- Half of the coloured band that fills the step between a robot's skirt and its upper body. Two halves meet at the sides; 6,000 halves a year.
- Datum: robot's axis at floor level.
- The skirt ends just under z = 258, at an outer radius of 232.4 mm.
- The upper body starts at z = 276, at radius 230.0, and wants a 1 mm shadow gap below it.
- Support: two posts per half with M4 threads, at radius 212 and 45 degrees either side of the half's middle. Their tops are at z = 259.1. The screws' flanges are 9.4 mm across.
- It carries nothing, but gets knocks from shoes and is wiped with cleaner.
- No screw or moulding mark may show.

A visible, coloured band that gets kicked suits moulded polycarbonate, tough and coloured right through. Neutral cleaners don't harm it, but strongly alkaline ones and those with ammonia or solvents craze it, so the robot's instructions must rule these out. At this volume one mould for both halves pays.

The outside leans from radius 232.4 at the bottom to 230.0 at the top, so it carries on the line from skirt to body and leaves the mould freely. It stops at z = 275 for the shadow gap. The wall thins upward to 1.8 mm at the rim, with the inside drafted about 1 degree.

A 3 mm flange turns inward at z = 259.1 and rests on the posts. Two ears, 14 mm wide, carry it in to radius 205, and their 4.5 mm holes at radius 212 take the screws out of sight, under the upper body.

Polycarbonate cracks from sharp inside corners when it is knocked, so those where the flange meets the wall and the ears are rounded: 0.75 mm along the wall, above and below the flange, and 1.5 mm at the ears.

The gate has a small pad of its own under the flange, 8 mm wide, so its mark hangs hidden inside the skirt and touches no seat. Each half stops 0.3 mm short of the joint.

CAD program (FreeCAD, mm):

```python
"""Waist ring."""

import math
import FreeCAD as App
import Part
from FreeCAD import Vector

WALL = 3
CORNER, ROOT = WALL / 2, WALL / 4  # radii inside mouldings: between walls, and at the feet of ribs, lips and bosses
SEAM = 0.3
REVEAL = 1
PLATE = 4.76
HEAVY = 6.35
CLEAR = {3: 3.4, 4: 4.5, 5: 5.5, 6: 6.6}  # ISO 273 clearance holes
WAIST_R, WAIST_Z, FLANK_ARC = 210, 580, 2320
RING_Z, BODY_Z = 258, 276
RING_FLANGE, GATE_PAD = 9, (3.5, 8)
BASE_R, SKIRT_Z, SKIRT_ARC = 250, 40, 1360
CHASSIS_Z = 85
PILLAR_L = 123
CHASSIS_TOP = CHASSIS_Z + HEAVY
DECK_Z = CHASSIS_TOP + PILLAR_L
DECK_TOP = DECK_Z + PLATE
RING_STANDOFF = 40
RING_EAR_R = 212


def turned(points):
    """A polygon of (r, z) turned about z, through the half turn on the +x side."""
    corners = [Vector(0, -r, z) for r, z in points]
    face = Part.Face(Part.makePolygon(corners + corners[:1]))
    return face.revolve(Vector(0, 0, 0), Vector(0, 0, 1), 180)


def flank_r(z):
    return WAIST_R + FLANK_ARC - math.sqrt(FLANK_ARC ** 2 - (z - WAIST_Z) ** 2)


def skirt_r(z):
    return BASE_R - SKIRT_ARC + math.sqrt(SKIRT_ARC ** 2 - (z - SKIRT_Z) ** 2)


low, high, seat = skirt_r(RING_Z), flank_r(BODY_Z), DECK_TOP + RING_STANDOFF
bore = low - RING_FLANGE
wall = turned([(low, RING_Z), (high, BODY_Z - REVEAL), (high - 1.8, BODY_Z - REVEAL), (high - 2.1, seat), (low - WALL - 0.1, seat), (low - WALL, RING_Z)])

# flange and ears
flange = turned([(bore, seat), (low - 2, seat), (low - 2, seat + WALL), (bore, seat + WALL)])
sides = Part.makePolygon([
    Vector(RING_EAR_R, -7, seat),
    Vector(RING_EAR_R + 12, -7, seat),  # ends inside the flange
    Vector(RING_EAR_R + 12, 7, seat),
    Vector(RING_EAR_R, 7, seat),
])
tip = Part.Arc(Vector(RING_EAR_R, 7, seat), Vector(RING_EAR_R - 7, 0, seat), Vector(RING_EAR_R, -7, seat)).toShape()
ear = Part.Face(Part.Wire(sides.Edges + [tip])).extrude(Vector(0, 0, WALL))
ear = ear.cut(Part.makeCylinder(CLEAR[4] / 2, WALL + 2, Vector(RING_EAR_R, 0, seat - 1)))
ears = [ear.rotated(Vector(0, 0, 0), Vector(0, 0, 1), a) for a in (-45, 45)]
ring = wall.multiFuse([flange] + ears).removeSplitter()

# Knocked polycarbonate cracks from sharp inside corners: round them at the ears, and along the wall above and below the flange.
ear_roots = [
    e for e in ring.Edges
    if isinstance(e.Curve, Part.Line)
    and e.CenterOfMass.x > 1
    and abs(math.hypot(e.CenterOfMass.x, e.CenterOfMass.y) - bore) < 0.01
]
ring = ring.makeFillet(CORNER, ear_roots)
wall_roots = [
    e for e in ring.Edges
    if isinstance(e.Curve, Part.Circle)
    and any(
        abs(e.Curve.Radius - r) < 0.1 and abs(e.Curve.Center.z - z) < 0.01
        for r, z in ((high - 2.1, seat + WALL), (low - WALL - 0.1, seat))
    )
]
ring = ring.makeFillet(ROOT, wall_roots)

# pad for the gate, whose vestige hangs free inside the skirt
pad = Part.makeBox(bore + GATE_PAD[0], GATE_PAD[1], seat - RING_Z, Vector(0, -GATE_PAD[1] / 2, RING_Z))
pad = pad.common(turned([(bore, RING_Z), (low, RING_Z), (low, seat), (bore, seat)]))
ring = ring.fuse(pad).removeSplitter()

ring = ring.cut(Part.makeBox(WALL + SEAM, 2 * BASE_R, BODY_Z, Vector(-WALL, -BASE_R, 0)))

result = ring
Part.show(result)
```
